This spindle holds an 8 mm glass stirring rod under a 12 mm head plate and is turned at 60 rpm, 0.3 N m at most, by a gear wheel above it. Heights count from the plate's underside: two 688 bearings (8 × 16 × 5) fill 2 to 12, the wheel stands on the upper one, 11.8 tall with an 8.05 bore and an M3 set screw at 20.8, a cover is at 27.5, and the rod's upper end is at −8. With the head down, the rod must be changeable from below a floor at −27, which the spindle passes through a 19 mm hole; a probe's body leaves a radius of 9 free down to −16. A rod that hits a rim pushes up with 26 N. Acid vapour rises from below against clean air; 240 a year.

Nearly all its features share one axis, so it is turned from 16 mm bright bar. I take 303 because it cuts cleanly; its lower end should be watched for vapour attack.

The lower part keeps the full 16 mm and is bored 8.1, 38 deep, so the rod's end meets the bore's end at −8 and a knock goes into metal, not into the clamping screw. That M4 screw crosses one wall at −39, 12 below the floor.

Above is an 8 mm journal. A groove for an E-clip over the wheel lets the spindle hang on the wheel and so on the bearing. A 10.4 shoulder, 0.3 below the lower bearing, touches only the inner ring and takes the 26 N upwards. A flat 0.5 deep gives the wheel's set screw its grip. The top ends at 25.8, under the cover.

CAD program (build123d, mm):

```python
"""Stirrer spindle."""

import math
from build123d import *

LEAD_IN = 0.5
HEAD_T = 12
SPINDLE_BEARING = (8, 10.6, 16, 5)  # 688
END_PLAY = 0.3  # between the spindle's shoulder and its lower bearing
CHUCK_D, CHUCK_L, CHUCK_GRIP = 16, 46, 38  # with the head down, the rod's set screw stands below the floor
E_CLIP, E_CLIP_COLLAR = (6, 12, 0.7), 1.25  # DIN 6799: groove, outside, thickness
GEAR_W = 5
GEAR_HUB_H = 6
GEAR_GAP = 0.8
ROD_D = 8


def block(xs, ys, zs, mode=Mode.ADD):
    with Locations((min(xs), min(ys), min(zs))):
        Box(*(abs(b - a) for a, b in (xs, ys, zs)), align=Align.MIN, mode=mode)


def peg(d, z0, z1, points=((0, 0),), plane=Plane.XY, mode=Mode.ADD):
    with Locations(plane.offset((z0 + z1) / 2)), Locations(*points):
        Cylinder(d / 2, abs(z1 - z0), mode=mode)


def chamfered(outline):
    """The corners (r, z) of a turned outline; a third number breaks that corner by so much."""
    out = []
    for before, (r, z, *size), after in zip([outline[-1], *outline], outline, [*outline[1:], outline[0]]):
        for other in (before, after) if size else ():
            run = math.dist(other[:2], (r, z))
            out.append((r + (other[0] - r) * size[0] / run, z + (other[1] - z) * size[0] / run))
        out += [] if size else [(r, z)]
    return out


def half_section(outline):
    with BuildSketch(Plane.XZ) as section:
        Polygon(*chamfered(outline), align=None)
    return section.sketch


def drill_point(d):
    """How far a 118 degree drill's tip runs ahead of its full diameter."""
    return d / 2 * math.tan(math.radians(31))


GEAR_L = GEAR_GAP + GEAR_W + GEAR_HUB_H
GEAR_SCREW_Z = GEAR_L - GEAR_HUB_H / 2
CHUCK_SCREW_Z, FLAT_DEPTH, FLAT_L = 7 - CHUCK_L, 0.5, 4
SPINDLE_TOP = HEAD_T + GEAR_L + E_CLIP[2] + 0.05 + E_CLIP_COLLAR


def spindle_outline():
    journal, shoulder, seat, grip = SPINDLE_BEARING[0] / 2, SPINDLE_BEARING[1] / 2 - 0.1, HEAD_T - 2 * SPINDLE_BEARING[3] - END_PLAY, CHUCK_GRIP - CHUCK_L
    bore = [(ROD_D / 2 + 0.05, -CHUCK_L, LEAD_IN), (ROD_D / 2 + 0.05, grip), (0, grip + drill_point(ROD_D + 0.1))]
    groove = [(journal, SPINDLE_TOP - E_CLIP_COLLAR), (E_CLIP[0] / 2, SPINDLE_TOP - E_CLIP_COLLAR), (E_CLIP[0] / 2, HEAD_T + GEAR_L), (journal, HEAD_T + GEAR_L)]  # it hangs on this clip
    return [*bore, (0, SPINDLE_TOP), (journal, SPINDLE_TOP, 0.3), *groove, (journal, seat), (shoulder, seat), (shoulder, -1), (CHUCK_D / 2, -1, LEAD_IN), (CHUCK_D / 2, -CHUCK_L, LEAD_IN)]


with BuildPart() as spindle:
    revolve(half_section(spindle_outline()), Axis.Z)
    block((-CHUCK_D, CHUCK_D), (-CHUCK_D, FLAT_DEPTH - SPINDLE_BEARING[0] / 2), (HEAD_T + GEAR_SCREW_Z - FLAT_L / 2, HEAD_T + GEAR_SCREW_Z + FLAT_L / 2), Mode.SUBTRACT)
    peg(4, 2, CHUCK_D / 2 + 1, [(0, CHUCK_SCREW_Z)], Plane.XZ, Mode.SUBTRACT)

result = spindle.part
```
